Two batteries lie end to end across a small vehicle. This part holds them, and lets staff change them through a side hatch.

Datum: middle of the vehicle, on top of the rails; x along travel, y away from the hatch.

- Rails: 20 mm wide at y ±120, with upright M4 studs at x ±57. Posts on the rails leave x ±65 free.
- Batteries: 98 wide, 151 long, 95 high, 3.6 kg each. They slide in from −y and fill y −155 to 150, with foam between them.
- Strap: 36 × 2 mm, its underside 97 mm above the batteries' seat. Its far end hooks in behind the batteries; its near foot takes an upright M5 thumb screw at y −171.
- Nothing beyond y −190.
- Side load: 25 N in a hard stop.
- 100 a year.

The batteries must enter from one end and then be held on every side. A tray of 2 mm DC01, laser-cut, folded and powder coated, leaves the near end open and lets the strap close it.

The side walls stand 102 mm apart inside, 2 mm clear of the battery on each side. They rise 27 mm above the floor, enough to stop sliding and stiffen the sheet between the rails. They are 200 mm long and end before the rails, where the floor spreads into ears of 128 mm. The ears fit between the posts and have 7 mm holes that clear the studs' flanges.

The far end is folded up into a 60 mm wide upright. Its slot, 37.5 × 3 mm, takes the strap's end at the right height, so no tool is needed deep inside.

A 36 mm tongue at the near end carries a self-clinching M5 nut in a 6.4 mm hole, where a hand reaches the thumb screw.

The part in CadQuery (millimetres):

```python
"""Battery tray. Both blocks slide in endwise from the hatch. The strap enters the slot in its back and is screwed down on its front tongue."""

import math

import cadquery as cq

BRACKET_T = 2
CLINCH = {3: (4.2, 6.3, 1.5), 4: (5.4, 7.9, 2), 5: (6.4, 8.7, 2)}  # hole, body and height of a self-clinching nut
STUD_HOLE = 7  # clears the flange of an ISO 13918 weld stud M4, with room to set the piece
PILLAR_Y = 120
TUBE = 20
BATTERY_L, BATTERY_W, BATTERY_H = 151, 98, 95  # sealed lead-acid block 12 V 12 Ah
BATTERY_GAP = 3
CRADLE_FRONT, CRADLE_WALL, CRADLE_STUD_X = -155, 25, 57
STRAP_W, STRAP_SCREW_Y, STRAP_END = 36, -171, -181  # the strap's foot lies higher than the open hatch and its pull
FOAM_GAP = 2


def flange(length, width, t, corner=3):
    """A flange with rounded corners, folded up from a sheet that lies from 0 to t.

    The bend starts at the origin and leads along +y; its inner radius is t."""
    r, c = 2 * t, math.sqrt(0.5)
    return (
        cq.Workplane("YZ")
        .moveTo(0, 0)
        .threePointArc((r * c, r - r * c), (r, r))
        .lineTo(r, r + width)
        .lineTo(t, r + width)
        .lineTo(t, r)
        .threePointArc((t * c, r - t * c), (0, t))
        .close()
        .extrude(length / 2, both=True)
        .edges("|Y and >Z")
        .fillet(corner)
    )


CRADLE_BACK = CRADLE_FRONT + 2 * BATTERY_L + BATTERY_GAP

t, half, front, back = BRACKET_T, BATTERY_W / 2, CRADLE_FRONT, CRADLE_BACK

floor = cq.Workplane("XY").center(0, (front + back) / 2).rect(2 * half, back - front).extrude(t)
ears = (
    cq.Workplane("XY")
    .pushPoints([(0, -PILLAR_Y), (0, PILLAR_Y)])
    .rect(2 * (CRADLE_STUD_X + 7), TUBE + 4)
    .extrude(t)
    .edges("|Z")
    .fillet(3)
)
tongue = (
    cq.Workplane("XY")
    .center(0, front)
    .rect(STRAP_W, 2 * (front - STRAP_END))
    .extrude(t)
    .edges("|Z")
    .fillet(6)
)
tray = (
    floor.union(ears)
    .union(tongue)
    .faces(">Z")
    .workplane(origin=(0, 0, 0))
    .rarray(2 * CRADLE_STUD_X, 2 * PILLAR_Y, 2, 2)
    .hole(STUD_HOLE)
    .faces(">Z")
    .workplane(origin=(0, 0, 0))
    .pushPoints([(0, STRAP_SCREW_Y)])
    .hole(CLINCH[5][0])
)

for side in (-1, 1):
    wall = flange(2 * (PILLAR_Y - TUBE), CRADLE_WALL, t, corner=10)
    tray = tray.union(wall.rotate((0, 0, 0), (0, 0, 1), -90 * side).translate((side * half, 0, 0)))

end = flange(60, BATTERY_H + FOAM_GAP + 8, t, corner=6).translate((0, back, 0))
slot = (
    cq.Workplane("XY")
    .box(STRAP_W + 1.5, 4 * t, t + 1, centered=(True, True, False))
    .translate((0, back + 2 * t, 2 * t + BATTERY_H + FOAM_GAP - (t + 1)))
)
tray = tray.union(end.cut(slot))

result = tray
```
